A small worm drive bends each digit of a prosthetic hand, and one more turns its thumb. The worm's lower end needs a bearing that holds it on its axis and takes its thrust, so that none reaches the gearhead. There are six drives in a hand, 600 pieces a year.

Measure from the middle of the worm, downward:
- hardened thrust collar, 4.2 mm across, with its face at 3.55;
- journal, 2.46 mm across, from there to 5.3;
- housing bore, 7 mm, with a flat floor at 4.7;
- a 4 mm hole on the same axis through that floor, which is 0.8 thick.

The collar wants 0.05 mm of play. When the joint is overloaded the worm pushes down with up to 440 N while it stands still; under power it is about 300 N. The piece is dropped in from above before the worm and is greased once.

A rolling bearing has no room: collar and floor are 1.15 mm apart. A plain bearing of phosphor bronze runs well on hardened steel with grease, and it is turned complete from bar.

The disc is 6.95 mm across, an easy drop into the 7 mm bore, and 1.1 mm thick, which sets the collar's play at 0.05 mm. The collar bears on a ring from 2.5 to 4.2 mm, 8.9 mm² in area. That is 440/8.9 = 49 MPa standing and 34 MPa under power.

A journal of 1.1 mm would be short. A boss of 3.9 mm therefore goes down through the hole in the floor and lengthens the 2.5 mm bore to 1.9 mm, which covers the whole journal. The boss ends level with the housing outside.

Small chamfers on the disc's lower edge and on the boss lead the piece in when it is dropped down a deep bore.

The part in CadQuery (millimetres):

```python
"""Worm guide."""

import cadquery as cq

TAIL_D = 2.5
CHAMBER_FLOOR = -4.7
CHAMBER_END = -5.5
GUIDE_D, GUIDE_BOSS_D, GUIDE_FACE = 6.95, 4, 3.6
LEAD_IN = 0.3

GUIDE_PROFILE = [(GUIDE_BOSS_D / 2 - 0.25, CHAMBER_END), (GUIDE_BOSS_D / 2 - 0.05, CHAMBER_END + 0.2), (GUIDE_BOSS_D / 2 - 0.05, CHAMBER_FLOOR),
                 (GUIDE_D / 2 - LEAD_IN, CHAMBER_FLOOR), (GUIDE_D / 2, CHAMBER_FLOOR + LEAD_IN), (GUIDE_D / 2, -GUIDE_FACE)]

guide = (
    cq.Workplane("XZ")
    .polyline([(TAIL_D / 2, CHAMBER_END), *GUIDE_PROFILE, (TAIL_D / 2, -GUIDE_FACE)])
    .close()
    .revolve(360, (0, 0, 0), (0, 1, 0))
)

result = guide
```
